Two of these terminals in each switch take 5 A from a moving contact ring to a circuit board, so 400,000 are needed a year. Measured from the mounting face, forward positive, and from the axis, the terminal stands in a base slot of 0.36 x 2.26 mm from -8.7 to -7.7 mm, its inner face 3.4 mm out, with epoxy round it back to -9.6 mm and a 1.6 mm board lying at -11.4 mm. It holds a silver-nickel tip of 0.6 x 1.5 x 0.2 mm, centred 2.45 mm out and facing rearward from -5.2 mm, which the ring pushes forward with up to 0.75 N; the ring, 5.6 mm across, must stay 0.5 mm clear of the upright part, and a steel spring at -4.3 mm must stay 0.4 mm clear.

The contact has to face back toward the board, so the blade rises past the ring and bends inward above it. Brass strip, 0.4 mm thick, suits a progressive die and is plated gold over silver. The pin is 0.9 mm wide, which gives 0.36 mm² for 5 A.

The 1.6 mm wide hook has an inside bend radius of 0.35 mm, close to the strip's thickness, so that it bends without cracking. Its top at -4.8 mm leaves 0.5 mm to the spring. The contact force acts about 1.15 mm from the upright's middle, which gives 0.75 x 1.15 / (1.6 x 0.4² / 6) = 20 MPa.

Two stops, 2.8 mm across, land on the base and set the hook's height. The ring's push tends to draw the blade forward out of its slot, so barbs 0.12 mm proud bite into the slot's ends, and notches behind them fill with epoxy.

The model, in FreeCAD:

```python
"""Open terminal."""

import math

import FreeCAD as App
import Part
from FreeCAD import Vector

PLAY = 0.2
GAP = 0.5  # each of the two breaks
REAR = -8.7
PIN_CIRCLE_R, STRIP, PIN_W, SHOULDER_W, CORNER = 3.6, 0.4, 0.9, 2.3, 0.15
SHOULDER = -10.4
PIN_TIP = -14.0
STOP_W = 2.8
STOP_H = 0.4
HOOK_W = 1.6
HOOK_TIP_R = 2.15
BEND_R = 0.35
BARB, NOTCH, NOTCH_END = 0.12, 0.25, REAR - 0.55
BLADE_X = PIN_CIRCLE_R - STRIP / 2
FLOOR = REAR + 1.0
BUSH_TOP = FLOOR + 0.85
CONTACT_T = 0.2
RING_T = 0.3
STAKE_H = 0.25
RING_Z = BUSH_TOP + PLAY + STAKE_H
RING_TOP = RING_Z + RING_T
OPEN_TOP = RING_TOP + 2 * CONTACT_T + GAP + STRIP


def anchor(y):
    """A blade's edge at the base: a notch that the sealant fills, then a barb that bites into the slot."""
    return [(y, NOTCH_END), (y - NOTCH, NOTCH_END), (y - NOTCH, NOTCH_END + STRIP), (y, NOTCH_END + STRIP),
            (y, REAR + 0.15), (y + BARB, REAR + 0.55), (y, REAR + 0.55)]


def closed_blade():
    """Half outline (y, z) of a normally closed terminal, from its tip up to the neck; its hook seats on the base."""
    return [(PIN_W / 2, PIN_TIP), (PIN_W / 2, SHOULDER), (SHOULDER_W / 2, SHOULDER), *anchor(SHOULDER_W / 2), (SHOULDER_W / 2, FLOOR),
            (HOOK_W / 2, FLOOR)]


def open_blade():
    """The same for a normally open terminal, which seats on two stops."""
    return [*closed_blade()[:-1], (STOP_W / 2, FLOOR), (STOP_W / 2, FLOOR + STOP_H), (HOOK_W / 2, FLOOR + STOP_H)]


blade = open_blade()
top = OPEN_TOP
tip_r = HOOK_TIP_R

bend = top - STRIP - BEND_R
bend_x = BLADE_X - BEND_R
half = [*blade, (HOOK_W / 2, bend)]

outline = [Vector(BLADE_X, y, z) for y, z in [*half, *[(-y, z) for y, z in reversed(half)]]]
terminal = Part.Face(Part.makePolygon([*outline, outline[0]])).extrude(Vector(STRIP, 0, 0))
corners = [e for e in terminal.Edges
           if e.BoundBox.XLength > STRIP / 2 and e.CenterOfMass.z < NOTCH_END - 0.1]
terminal = terminal.makeFillet(CORNER, corners)

# hook
outer = (BEND_R + STRIP) * math.sqrt(0.5)
inner = BEND_R * math.sqrt(0.5)


def point(x, z):
    return Vector(x, -HOOK_W / 2, z)


profile = Part.Wire([
    Part.LineSegment(point(BLADE_X, bend), point(BLADE_X + STRIP, bend)).toShape(),
    Part.Arc(point(BLADE_X + STRIP, bend), point(bend_x + outer, bend + outer), point(bend_x, top)).toShape(),
    Part.LineSegment(point(bend_x, top), point(tip_r, top)).toShape(),
    Part.LineSegment(point(tip_r, top), point(tip_r, top - STRIP)).toShape(),
    Part.LineSegment(point(tip_r, top - STRIP), point(bend_x, top - STRIP)).toShape(),
    Part.Arc(point(bend_x, top - STRIP), point(bend_x + inner, bend + inner), point(BLADE_X, bend)).toShape(),
])
hook = Part.Face(profile).extrude(Vector(0, HOOK_W, 0))

result = terminal.fuse(hook).removeSplitter()
Part.show(result)
```
